The top of a steel hydraulic cylinder has a 5-12 UN outside thread that must be shielded from knocks and grit in transport, and bared by hand when the cylinder goes into a press frame. The body's top edge has a 1.5 mm chamfer. From the body's top face down, the thread runs 41.3 mm and ends in a round undercut, 4 mm wide and 124.2 mm at its root; a hose coupler sticks out from 47 mm. On the top face a 66.7 mm rod end passes through the middle, and a small vent cap reaches out to 51 mm from the axis and must stay free to pop off. We need 1,500 a year, for outdoor use.

Something that takes knocks and comes off by hand suits a tough, slightly springy plastic. I mould it in HDPE, in a UV-stabilised grade because plain HDPE turns brittle in the sun, with an even wall of 2.2 to 2.5 mm and 0.6° of draft so that it leaves the core.

The skirt is 45.2 mm long. It covers the whole thread and the undercut, and ends short of the coupler. Its bore starts at 128 mm, so that it slides over the thread's 127 mm crests instead of screwing on. Cooled by 40 °C, HDPE shrinks about 0.7 mm more than the steel across this bore, which still leaves 0.3 mm of play. A 127.1 mm bore would grip the crests in hard frost and be stiff to pull off.

Three short lugs inside, each 12° long, reach in to 126.1 mm and snap into the undercut. They are ramped on both sides, so the protector pushes on and pulls off by hand. A full ring would have been much stiffer to pull off.

The top is an inward rim with a 105 mm hole, which rests on the body's face and leaves the vent cap and rod free. Its outer corner is rounded to 4 mm, because that corner takes the knocks. The radius inside that corner is 1.5 mm, no larger than the body's chamfer, so the rim lies flat wherever the skirt sits in its play. At 2.5 mm it would meet the chamfer first with the skirt pushed 0.45 mm to one side, and hold the rim 0.4 mm off the face there. The two radii together keep the wall at the corner at 2.2 mm or more.

CAD program (FreeCAD, mm):

```python
"""Thread protector."""

from math import radians, tan

import FreeCAD as App
import Part
from FreeCAD import Vector

EDGE = 0.5
GUARD_ID, GUARD_WALL, GUARD_TOP, GUARD_L, GUARD_DRAFT = 128, 2.2, 2.5, 45.2, 0.6  # slides over the 127 mm thread, even in hard frost
GUARD_HOLE_D, GUARD_R, GUARD_INNER_R = 105, 4, 1.5  # the inside radius clears the body's 1.5 mm chamfer
LUGS, LUG_ANGLE, LUG_D, LUG_AT, LUG_RAMP, LUG_LAND, LUG_L = 3, 12, 126.1, 41, 1.1, 0.5, 4  # snap into the undercut below the thread, ramped both ways

ORIGIN, Z_AXIS = Vector(0, 0, 0), Vector(0, 0, 1)


def half(*corners):
    """Half section about Z, from (diameter, z) corners."""
    points = [Vector(d / 2, 0, z) for d, z in corners]
    return Part.Face(Part.makePolygon(points + points[:1]))


def guard_bore(z):
    """Inside diameter of the protector's drafted skirt."""
    return GUARD_ID - 2 * z * tan(radians(GUARD_DRAFT))


def circles(shape, diameter):
    """Circular edges of the given diameter."""
    return [
        e for e in shape.Edges
        if isinstance(e.Curve, Part.Circle) and abs(2 * e.Curve.Radius - diameter) < 1e-4
    ]


crest, outside = -LUG_AT - LUG_RAMP, GUARD_ID + 2 * GUARD_WALL
lug = half(
    (guard_bore(-LUG_AT), -LUG_AT),
    (LUG_D, crest),
    (LUG_D, crest - LUG_LAND),
    (guard_bore(-LUG_AT - LUG_L), -LUG_AT - LUG_L),
    (outside, crest),
).revolve(ORIGIN, Z_AXIS, LUG_ANGLE)

guard = half(
    (GUARD_HOLE_D, 0),
    (GUARD_ID, 0),
    (guard_bore(-GUARD_L), -GUARD_L),
    (guard_bore(-GUARD_L - GUARD_TOP) + 2 * GUARD_WALL, -GUARD_L),
    (outside, GUARD_TOP),
    (GUARD_HOLE_D + EDGE, GUARD_TOP),
).revolve(ORIGIN, Z_AXIS, 360)
guard = guard.makeFillet(GUARD_R, circles(guard, outside))
guard = guard.makeFillet(GUARD_INNER_R, circles(guard, GUARD_ID))
for i in range(LUGS):
    guard = guard.fuse(lug.rotated(ORIGIN, Z_AXIS, i * 360 / LUGS))

result = guard.removeSplitter()
Part.show(result)
```
